- Keeps coolant out of a servo motor's encoder bay, IP67, between a cast cover and the rear bracket.
- Datum: the shaft axis.
- Bracket: flat seat with a round pilot 70.9 mm across, 2.5 mm high, that passes through the gasket into the cover.
- Cover: flange 84 mm square with R10 corners. On one side a boss 24.8 mm wide carries the flange out to 46 mm from the axis, and the cover's hollow, 19.5 mm wide there, reaches 38.9 mm. Elsewhere its mouth is 72.1 mm across.
- Four M4 screws on a 66 mm square.
- Gap when tightened: 0.8 mm.
- About 95 °C; opened whenever the encoder is serviced.
- Yearly need: 20,000.

Cover and bracket meet on two flat faces, so one die-cut sheet seals them. NBR resists the coolant, and 1 mm squeezed to 0.8 mm takes up what flatness the casting lacks.

The outline follows the flange and its boss, so the rubber covers the whole face. Beside the boss, where the cover's hollow reaches furthest out, 7.1 mm of sealing width is left. The middles of the other sides have 6 mm. The narrowest places, about 4.5 mm, are the two inner corners where the boss meets the flange.

The bore is 71.5 mm, 0.3 mm clear of the pilot all round. The pilot thus holds the gasket in place while the cover goes on, which helps at every encoder service.

The screw holes are 4.5 mm and closed. They lie more than 8 mm outside the cover's mouth, so they don't cut into the sealing ring.

The part in FreeCAD (millimetres):

```python
"""Cover gasket."""

import FreeCAD as App
import Part
from FreeCAD import Vector

PAD_PILOT_D = 70.9
GASKET_T = 1
SIGNAL_FACE = 46
COVER_FLANGE = 84
COVER_CORNER = 10
COVER_PITCH = 66
BOSS_W = 23.4


def square(pitch):
    return [(x * pitch / 2, y * pitch / 2) for x, y in ((1, 1), (-1, 1), (-1, -1), (1, -1))]


def cover_outline(z):
    flange = Part.makeBox(COVER_FLANGE, COVER_FLANGE, GASKET_T,
                          Vector(-COVER_FLANGE / 2, -COVER_FLANGE / 2, z))
    corners = [e for e in flange.Edges if abs(e.CenterOfMass.z - z - GASKET_T / 2) < 1e-6]
    flange = flange.makeFillet(COVER_CORNER, corners)
    boss = Part.makeBox(BOSS_W + 1.4, 10, GASKET_T,
                        Vector(-(BOSS_W + 1.4) / 2, -SIGNAL_FACE, z))
    return flange.fuse(boss).removeSplitter()


gasket = cover_outline(0)
gasket = gasket.cut(Part.makeCylinder(PAD_PILOT_D / 2 + 0.3, GASKET_T + 2, Vector(0, 0, -1)))
for x, y in square(COVER_PITCH):
    gasket = gasket.cut(Part.makeCylinder(2.25, GASKET_T + 2, Vector(x, y, -1)))

result = gasket
Part.show(result)
```
